In a push-in connector for 6 mm air tube, this spacer sits in a 9.8 mm bore between a rubber lip seal and a toothed steel gripping ring. Measured from the bore's shoulder, where the 8.8 mm seal ends, the gripping ring's flat rim (8.8 mm inside, 9.6 mm outside) must rest at 1.8 mm, and its teeth slope back toward the seal to a depth of 0.9 mm below that. The spacer keeps the seal in place against about 33 N at 1.0 MPa, lets the rim tilt, and stops the teeth from being pushed too far as the tube goes in; 12,000 are needed a year.

Three jobs share 1.8 mm of length: a wall for the seal, a pivot for the steel rim and a stop for its teeth. Acetal is stiff and slides well on tube and steel, and moulding gives the shape at once.

The ring is 9.6 mm outside, so it drops into its bore with 0.2 mm to spare. The 6.2 mm hole lets the tube through, and steadies it.

The flat back covers the seal. Behind it is a floor 0.6 mm thick. From there a cone opens from 7.3 to 8.8 mm, which gives the teeth room to bend.

The teeth normally end about 0.3 mm above the floor, so they can spread for the tube but not fold over. The remaining rim, 0.4 mm wide, lies under the steel ring's own rim and serves as its pivot. The mould parts at the flat back, and the open cone releases easily.

The part in build123d (millimetres):

```python
"""Locating ring. Keeps the tube seal in its seat; its rim is the pivot of the gripping ring, and its floor the stop of the teeth."""

from build123d import *

EDGE = 0.5
HOSE_BORE = 6.2
CARTRIDGE_D = 9.8
CARTRIDGE_PLAY = 0.2
LOCATOR_L, LOCATOR_LAND, LOCATOR_MOUTH_D = 1.8, 0.6, 8.8


def half_section(*corners):
    """Sketch to revolve about z, from corners given as (diameter, z)."""
    with BuildSketch(Plane.XZ) as sketch:
        Polygon(*[(d / 2, z) for d, z in corners], align=None)
    return sketch.sketch


d = CARTRIDGE_D - CARTRIDGE_PLAY
with BuildPart() as ring:
    revolve(half_section(
        (HOSE_BORE, 0), (d, 0), (d, LOCATOR_L), (LOCATOR_MOUTH_D, LOCATOR_L), (LOCATOR_MOUTH_D - 3 * EDGE, LOCATOR_LAND),
        (HOSE_BORE, LOCATOR_LAND)), Axis.Z)

result = ring.part
```
